This is what the robot stands on. One servo is fixed upright on each foot, and its shaft is the ankle.

Take the lower end of the servo case as datum. The shaft runs sideways, 30.3 mm above it. Along the shaft the case is 36.5 mm long, and front to back it is 19.7 mm wide. A tab 2.5 mm thick points down from the case, 7.2 mm long, its inner face 27.3 mm from the lid. It has two 4.2 mm holes, 10 mm apart, 4 mm below the datum. An M3 screw goes through each, in an eyelet 3.9 mm across that passes through both tab and foot, and its nut sits inside the foot. The other foot's servo has its lid 4 mm from this one's.

The robot weighs up to 400 g, and one foot may briefly carry all of it. On a tilted table, while bowing, the weight moves up to 22 mm forward or back of the shaft. The foot slides on smooth tables at every stride. Pupils may add parts to it. Plan for 1,000 a year.

The case needs a seat, the tab needs an upright face, and the table needs a flat sole. A channel with its web down gives all three. It is 6063-T6 stock, 22.2 × 12.7 × 1.2 mm, sawn, drilled and anodised to slide.

The case stands on both flange edges, so weight goes straight down and does not hang on the tab. The tab lies against the outer flange and ends 5.5 mm above the floor. Two 4 mm holes, 8.7 mm above the sole and 10 mm apart, meet the tab's holes. They are drilled through both flanges, and the inner pair is free for pupils' parts.

A length of 56 mm, less a 0.3 mm chamfer at each end, puts 27.7 mm of sole either side of the shaft, against the 22 mm that the weight can move. The sole has three 13 mm holes at 19 mm pitch, their lower rims chamfered 0.3 mm so that they slide without a burr. The sole's front and rear edges lead at every stride, and sharp as sawn they could catch on the table or scratch it, so they have the same 0.3 mm chamfer. The flange ends are cut at 45°, and each flange also has two 2 mm pilot holes.

CAD program (build123d, mm):

```python
"""Foot. The servo's case stands on both flanges, and the large flange holes match its tab.

x runs front to back, with the shaft above x = 0. z = 0 is the sole; the brief's datum, the case's lower end, is at z = CHANNEL_H.
"""

from build123d import *

CHANNEL_W, CHANNEL_H, WALL = 7 / 8 * IN, 1 / 2 * IN, 1.2  # stock channel
SEAT_W = 20.2  # width of a milled seat, which the foot does not have
WEB_HOLE_D, WEB_HOLE_PITCH = 13, 19
LEG_L = 56
FOOT_HOLES = 3
TAB_HOLE_PITCH, TAB_HOLE_OUT = 10, 4  # standard servo tab
BOLT_HOLE_D, BOLT_HOLE_UP = 4, CHANNEL_H - TAB_HOLE_OUT  # so that the servo's case stands on the foot's flanges
PILOT_HOLE_D, PILOT_HOLE_UP, PILOT_HOLE_PITCH = 2, 9.7, 22
LEAD_IN = 0.3
ON_FLOOR = (Align.CENTER, Align.CENTER, Align.MIN)


def row(count, pitch):
    """Evenly spaced places about 0."""
    return [(i - (count - 1) / 2) * pitch for i in range(count)]


FLANGE_HOLES = [(x, BOLT_HOLE_UP, BOLT_HOLE_D) for x in row(2, TAB_HOLE_PITCH)] + [(x, PILOT_HOLE_UP, PILOT_HOLE_D) for x in row(2, PILOT_HOLE_PITCH)]
length = LEG_L
web_holes = FOOT_HOLES
flange_holes = FLANGE_HOLES
seat = False

end, tip = length / 2, length / 2 - (CHANNEL_H - WALL)
with BuildPart() as piece:
    with BuildSketch(Plane.XZ):
        Polygon((-end, 0), (end, 0), (end, WALL), (tip, CHANNEL_H), (-tip, CHANNEL_H), (-end, WALL), align=None)
        for x, up, d in flange_holes:
            with Locations((x, up)):
                Circle(d / 2, mode=Mode.SUBTRACT)
    extrude(amount=CHANNEL_W / 2, both=True)
    with Locations((0, 0, WALL)):
        Box(length, SEAT_W if seat else CHANNEL_W - 2 * WALL, CHANNEL_H, align=ON_FLOOR, mode=Mode.SUBTRACT)
    if seat:
        with BuildSketch(Plane.YZ), Locations((0, CHANNEL_H)):  # lead-in
            Trapezoid(SEAT_W + 2 * LEAD_IN, LEAD_IN, 45, rotation=180, align=(Align.CENTER, Align.MIN))
        extrude(amount=end, both=True, mode=Mode.SUBTRACT)
    if web_holes:
        with GridLocations(WEB_HOLE_PITCH, 0, web_holes, 1):
            Hole(WEB_HOLE_D / 2)
        chamfer(piece.edges().filter_by(GeomType.CIRCLE).group_by(Axis.Z)[0], LEAD_IN)
    chamfer(piece.edges().filter_by(Axis.Y).group_by(Axis.Z)[0], LEAD_IN)  # the sole's front and rear edges, which lead as it slides

result = piece.part
```
